- Lid over the sensor and wiring chamber of a servo motor, opened for service; 4,000 a year.
- Datum: the rear face of the chamber casting, on the motor's axis.
- That face is eight-sided: 91.3 mm across the main flats, 103 mm across the corner flats. It has four M4 threads on a 92 mm circle at 45°.
- The chamber's opening passes an 80.9 mm circle.
- A flat rubber gasket, 1.5 mm thick, lies between and should be squeezed to 1.2 mm, whatever the screws' torque.
- The turning shaft ends 0.2 mm behind the datum.
- The lid must be earthed to the casting, whose rear face is bare metal.
- Nothing may stand more than 6 mm behind the datum, screw heads included.
- Splashes and dust outside, 40 °C ambient.

The gasket's squeeze should not depend on the fitter. A rim about 1 mm wide round the edge stops metal to metal on the casting and leaves exactly 1.2 mm for the rubber. The same rim earths the lid: it is milled after casting and masked from paint, as are the four countersinks.

A380 die casting forms rim, rebate and lip in one shot. The plate is 3.5 mm thick over the gasket, so the lid ends 4.7 mm behind the datum, with its M4 heads sunk. A round lip of 79.8 mm enters the 80.9 mm opening by 1.3 mm. With at least 0.55 mm of play a side it only leads the lid in; the four countersunk heads centre it. Inside the lip the plate is hollowed by 1 mm, which leaves 2 mm to the shaft's end.

The model, in FreeCAD:

```python
"""Rear cover. z = 0 is the plate's face on the gasket, 1.2 behind the datum; z points rearward.

Rim and countersinks are cut, and stay bare: they earth the cover, to the chamber casting's bare face and through its four screws.
"""

import math
import FreeCAD as App
import Part
from FreeCAD import Vector

FRAME = 91.3  # across the flats
FLANGE_D = 120
REAR_FLAT, REAR_EDGE_R = 54.4, 1.5  # flats of the eight-sided rear end
CLEAR = {3: 3.4, 4: 4.5}
COVER_T = 3.5
COVER_PCD = 92
COVER_LIP_D, COVER_LIP_H, COVER_LIP_T = 79.8, 2.5, 2
GASKET_GAP = 1.2
COVER_RIM = 1


def mirrored(half, axis):
    """The corners of a half, followed by their images with x (axis 0) or y (axis 1) turned round."""
    return half + [tuple(-v if k == axis else v for k, v in enumerate(p)) for p in reversed(half)]


def outline(points, z=0):
    """A closed wire through corners (x, y), or (x, y, radius) where the corner is rounded."""
    corners = [Vector(p[0], p[1], z) for p in points]
    turns = []
    for i, p in enumerate(points):
        corner = corners[i]
        if len(p) == 2:
            turns.append((corner,))
            continue
        radius = p[2]
        back = (corners[i - 1] - corner).normalize()
        ahead = (corners[(i + 1) % len(corners)] - corner).normalize()
        half_angle = back.getAngle(ahead) / 2
        reach = radius / math.tan(half_angle)
        middle = (back + ahead).normalize() * (radius / math.sin(half_angle) - radius)
        turns.append((corner + back * reach, corner + middle, corner + ahead * reach))
    edges = []
    for turn, following in zip(turns, turns[1:] + turns[:1]):
        if len(turn) == 3:
            edges.append(Part.Arc(*turn).toShape())
        edges.append(Part.LineSegment(turn[-1], following[0]).toShape())
    return Part.Wire(edges)


def revolved(*points):
    """Half a section (r, z), revolved about z."""
    section = Part.Face(outline(points)).rotated(Vector(0, 0, 0), Vector(1, 0, 0), 90)
    return section.revolve(Vector(0, 0, 0), Vector(0, 0, 1), 360)


def octagon(inset=0.0, radius=REAR_EDGE_R):
    """Corners of the rear end's outline, moved in by inset."""
    side = FRAME / 2 - inset
    cut = (FRAME + REAR_FLAT) / 2 - inset * math.sqrt(2)
    return mirrored([(cut - side, -side, radius), (side, side - cut, radius), (side, cut - side, radius), (cut - side, side, radius)], 0)


def drafted(inset, z, height, taper):
    """The octagon raised from z, narrowing by taper degrees a side."""
    draft = height * math.tan(math.radians(taper))
    bottom = outline(octagon(inset), z)
    top = outline(octagon(inset + draft, REAR_EDGE_R - draft), z + height)
    return Part.makeLoft([bottom, top], True, True)


COUNTERSINK_D, COVER_STOCK = 9.2, 0.3  # ISO 10642 M4


def countersunk(d):
    """The cover screws' holes, with countersinks of this diameter."""
    sink = COVER_T - (d - CLEAR[4]) / 2
    hole = revolved((0, 0), (CLEAR[4] / 2 - 0.1, 0), (CLEAR[4] / 2, sink), (d / 2, COVER_T), (0, COVER_T))
    hole = hole.translated(Vector(COVER_PCD / 2, 0, 0))
    return [hole.rotated(Vector(0, 0, 0), Vector(0, 0, 1), angle) for angle in (45, 135, 225, 315)]


def cover_casting():
    """The rear cover as it leaves the die; z = 0 is the gasket face."""
    rim = GASKET_GAP + COVER_STOCK
    part = drafted(0, -rim, COVER_T + rim, 2.5)
    part = part.makeFillet(0.6, [e for e in part.Edges if e.CenterOfMass.z > COVER_T - 0.01])
    # Rebate for the gasket
    part = part.cut(drafted(COVER_RIM, -rim, rim, 5))
    # A round lip leads it into the chamber
    lip = COVER_LIP_D / 2
    part = part.fuse(revolved((lip - COVER_LIP_T - 1, 0), (lip - COVER_LIP_T - 1, 0.5), (lip + 1, 0.5), (lip + 1, 0), (lip, 0, 0.5), (lip - 0.3, -COVER_LIP_H, 0.6), (lip - COVER_LIP_T, -COVER_LIP_H))).removeSplitter()
    part = part.cut(revolved((0, -COVER_LIP_H), (lip - COVER_LIP_T, -COVER_LIP_H), (lip - COVER_LIP_T - 0.4, 1, 1), (0, 1)))
    return part.cut(countersunk(COUNTERSINK_D - 2 * COVER_STOCK))


def ring(bore_d, d, length):
    """A plain ring standing on z = 0."""
    return Part.makeCylinder(d / 2, length).cut(Part.makeCylinder(bore_d / 2, length))


part = cover_casting()
part = part.cut(ring(COVER_LIP_D + 4, FLANGE_D, 1).translated(Vector(0, 0, -GASKET_GAP - 1)))
part = part.cut(countersunk(COUNTERSINK_D))

result = part.removeSplitter()
Part.show(result)
```
